This is the housing of a robot's wrist. In it lie, one behind the other, a gearmotor, a slip ring and the actuator that works the claw. Lengths are from its rear end; it is 378 mm long.

- A cradle with a bore of 40 mm holds it from below at 346 to 378, by M5 screws at 354 and 370.
- Inside sit parts of 35.8 mm: an end cap (two M4 screws at 6, left and right), the motor's mount (two M4 at 129, left and right), the slip ring (one M4 at 162, on the right) and a bearing carrier at the front, which takes the M5 screws.
- The motor turns the claw with up to 12 N·m.
- The motor is 26 mm thick from 14 to 62, then 32.
- Two pairs of thin leads must come out on the left, each through a 9 mm bush, and be fished out by hand from the open rear.
- Outdoors, at the end of a long boom.
- 25 needed yearly.

Weight at the end of a boom costs payload, so I use aluminium: 6061 tube, 40 × 2, sawn to 378 mm, drilled and anodised. It fits the cradle outside, and its 36 mm bore takes the inner parts with 0.2 mm of play.

The wall is thick enough for the motor's reaction. Two screws at 20 mm radius share 12 N·m, 300 N each. On 4 mm of screw and 2 mm of wall that is 38 MPa.

The leads decide the only free holes. Along the thin part of the motor there are 5 mm between motor and tube; further on only 2 mm are left. The two 9 mm holes therefore lie at 26 and 44 mm from the rear end, on the left, where a hook still reaches them. All other holes are plain clearance holes through one wall, 4.5 mm for M4 and 5.5 mm for M5.

The model, in CadQuery:

```python
"""Wrist tube, drawn along Z with its rear end at z = 350 and its front end at 728.

On the robot Z points forward, X to the left and Y up.
"""

import cadquery as cq

CLEAR = {3: 3.4, 4: 4.5, 5: 5.5, 6: 6.6, 8: 9.0}
TUBE_WALL = 2
WRIST_D = 40
WRIST_FROM = 350
WRIST_TO = 728
ROLL_FACE = 474
SLIP_RING = 502
BLOCKS_X = (704, 720)

# heights of the holes along the tube
CAP_SCREWS, ROLL_MOUNT_SCREWS = WRIST_FROM + 6, ROLL_FACE + 5
SLIP_RING_SCREW = SLIP_RING + 10
WRIST_INLETS = (WRIST_FROM + 26, WRIST_FROM + 44)  # in reach of the open end


def drill(d, plane, depth, heights, both=False):
    """Cutters from the tube's axis out through its wall, on one side or both."""
    return (
        cq.Workplane(plane)
        .pushPoints([(0, z) for z in heights])
        .circle(d / 2)
        .extrude(depth, both=both)
    )


tube = (
    cq.Workplane("XY", origin=(0, 0, WRIST_FROM))
    .circle(WRIST_D / 2)
    .circle(WRIST_D / 2 - TUBE_WALL)
    .extrude(WRIST_TO - WRIST_FROM)
    .cut(drill(CLEAR[4], "YZ", WRIST_D, (CAP_SCREWS, ROLL_MOUNT_SCREWS), both=True))
    .cut(drill(CLEAR[4], "YZ", -WRIST_D, (SLIP_RING_SCREW,)))
    .cut(drill(CLEAR[5], "XZ", WRIST_D, BLOCKS_X))
    .cut(drill(9, "YZ", WRIST_D, WRIST_INLETS))  # for the leads
)

result = tube
```
